Four equal fins steer an underwater vehicle. Places are radii from the hull's axis, and distances fore and aft of the fin's shaft; mm.

- Shaft: 10 in diameter up to radius 116, tapering to 8 at 120, then 8 up to 132, with a 3 mm cross pin at 125 that runs through the fin's thickness.
- The hull under the fin tapers: radius 96.9 at 39 ahead of the shaft, 90.5 at the shaft, 61.8 at 88 aft. The shaft's bearing cartridge sits in it, 28 in diameter, with a flat top at radius 88. The fin turns ±15° and must touch neither.
- Opposite tips at most 600 apart.
- At least 15 N of side force at 15° and 1.5 m/s; the servo gives 0.5 N·m continuously.
- For strength: 33 N spread over the fin, or a 100 N knock at the tip.
- Sea water and sun. No money for moulds; 12 fins a year.

I need area first. With a root chord of 127 mm, a tip chord of 100 and the tip at radius 250, the fin has 0.0187 m². At 1,153 Pa and a lift coefficient of about 0.85 it gives 18 N.

The section is NACA 0012. Its 12 % thickness leaves about 2.5 mm of wall round the 10 mm shaft. The shaft lies about 5 mm ahead of the mean quarter chord, so 33 N ask the servo for only 0.17 N·m.

The root is cut on a slope that follows the hull: 2.3 mm clear of it at the closest, just behind the shaft, and more at both ends, where the fin swings. The aft edge of the cartridge's flat top stands 0.5 mm proud of the hull, and there the fin clears it by 1.8 mm.

A curved, tapered body with a blind bore suits powder printing, which needs no mould. The knock bends the section beyond the shaft's end with about 6 MPa, which is little for PA12; the thin walls round the shaft must be tested. The trailing edge is 1 mm thick, so that it prints whole. Both steps of the bore are reamed, because a loose fin would flutter on its pin.

The model, in CadQuery:

```python
"""Fin."""

import math
import cadquery as cq

FIN_TIP = 250  # the tip's radius, and so the height of the hull's axis above the lowest tip
PIN_D = 3
ROOT_CHORD, TIP_CHORD, FIN_TRAIL, ROOT_FRONT, ROOT_BACK, FIN_THICK = 127, 100, 88, 103, 71, 0.12
SHAFT_D = 10
SHAFT_TOP = 132
CROSS_PIN_AT = 125
TIP_D = 8
TIP_AT = 120


def cos(angle):
    return math.cos(math.radians(angle))


def fin_section(r):
    """NACA 0012 at a radius, with a trailing edge of 1 mm."""
    chord = ROOT_CHORD + (TIP_CHORD - ROOT_CHORD) * (r - ROOT_FRONT) / (FIN_TIP - ROOT_FRONT)
    places = [(1 - cos(10 * k)) / 2 for k in range(19)]
    side = [(FIN_TRAIL - chord * (1 - u), 5 * FIN_THICK * chord * (0.2969 * u**0.5 - 0.126 * u - 0.3516 * u**2 + 0.2843 * u**3 - 0.1036 * u**4) + 0.5 * u) for u in places]
    return (
        cq.Workplane("XY", origin=(0, 0, r))
        .spline(side[::-1] + [(x, -y) for x, y in side[1:]])
        .close()
        .val()
    )


FIN_BORE_END = SHAFT_TOP + 3
FIN_ROOT = cq.Plane(
    origin=(FIN_TRAIL, 0, ROOT_BACK),
    xDir=(ROOT_CHORD, 0, ROOT_BACK - ROOT_FRONT),
    normal=(ROOT_FRONT - ROOT_BACK, 0, ROOT_CHORD),
)  # the root follows the tail

blade = cq.Solid.makeLoft([fin_section(ROOT_BACK - 3), fin_section(FIN_TIP)], True)
above_root = cq.Workplane(FIN_ROOT).rect(4 * ROOT_CHORD, 50).extrude(FIN_TIP)

bore = (
    cq.Workplane("XZ")
    .polyline([(0, 0), (SHAFT_D / 2, 0), (SHAFT_D / 2, TIP_AT), (TIP_D / 2, TIP_AT + 0.6), (TIP_D / 2, FIN_BORE_END), (0, FIN_BORE_END)])
    .close()
    .revolve(360, (0, 0, 0), (0, 1, 0))
)
cross_pin = cq.Workplane("XZ").center(0, CROSS_PIN_AT).circle(PIN_D / 2).extrude(10, both=True)

result = cq.Workplane(obj=blade).intersect(above_root).cut(bore).cut(cross_pin)
```
